To reach the cab, the driver of a handler puts one foot into a recess beside the fuel tank. This part is the surface he stands on.

Along one side runs the tank's wall, along the other a 3 mm sheet guard; the clear width between them is 147 mm. The guard's opening starts 50 mm behind the tank's front edge and its lower edge is 520 mm above ground. The tread's top must be level with that edge. At the front the guard turns in with a 35 mm bend. At the rear its edge is 999 mm behind the tank's front edge at this height.

Allow for 1,500 N on one boot, 100 mm wide, many times a day, in mud and wet. 300 a year.

The tread bridges only 147 mm and can be welded along both long sides, so a flat plate is enough, without folded edges that would hold mud.

Taking a 100 mm strip under the boot as a simple beam, the moment is 1,500 x 147 / 4 = 55,000 Nmm. In 5 mm plate the strip has 100 x 5² / 6 = 417 mm³, which gives 132 MPa. S235 carries that, and the welded edges lower it. In 3 mm sheet the same sum gives 367 MPa, beyond yield.

The plate is laser-cut, 945 x 147 mm. It starts 40 mm behind the tank's front edge, just clear of the guard's bend, and ends 14 mm short of the guard's rear edge. It therefore fills the opening from end to end, and the driver can step in anywhere.

A plain top would be slippery when wet, and a stuck-on grip strip would soon clog and peel in mud. The tread is therefore cut from S235 chequer plate, 5 mm thick without its ribs, and welded in with the ribs up. Between the ribs the plate is level with the opening's edge, so mud can be pushed out; the ribs stand 1.5 mm higher. The program draws them in an even pattern, from which the mill's own may differ.

CAD program (FreeCAD, mm):

```python
"""Step tread.

The tank's front edge is at x = 820 and the guard's outer face at y = 0.
z = 0 is the middle of the plate's thickness, 517.5 mm above ground.
"""

import FreeCAD as App
import Part
from FreeCAD import Vector

BODY_Y = 1150
TANK_T = 3
FUEL_Y = 1000
FUEL_X = 820
FUEL_END = 1785

thick = 5  # without the ribs
rib_l, rib_w, rib_h, pitch = 24, 5, 1.5, 26  # the chequer plate's ribs; the mill's pattern may differ
x0, y0 = FUEL_X + 40, TANK_T
x1, y1 = FUEL_END + 20, BODY_Y - FUEL_Y

plate = Part.makeBox(x1 - x0, y1 - y0, thick, Vector(x0, y0, -thick / 2))

r = rib_w / 2
a = rib_l / 2 - r
outline = Part.Wire([
    Part.LineSegment(Vector(-a, -r, 0), Vector(a, -r, 0)).toShape(),
    Part.Arc(Vector(a, -r, 0), Vector(a + r, 0, 0), Vector(a, r, 0)).toShape(),
    Part.LineSegment(Vector(a, r, 0), Vector(-a, r, 0)).toShape(),
    Part.Arc(Vector(-a, r, 0), Vector(-a - r, 0, 0), Vector(-a, -r, 0)).toShape(),
])
rib = Part.Face(outline).extrude(Vector(0, 0, thick / 2 + rib_h))

ribs = []
for side in (-1, 1):  # the rows of ribs lean left and right in turn
    leaning = rib.rotated(Vector(0, 0, 0), Vector(0, 0, 1), side * 45)
    for i in range(18):
        x = (x0 + x1 + side * pitch) / 2 + (i - 8.5) * 2 * pitch
        for j in range(5):
            y = (y0 + y1) / 2 + (j - 2) * pitch
            ribs.append(leaning.translated(Vector(x, y, 0)))

result = plate.multiFuse(ribs)
Part.show(result)
```
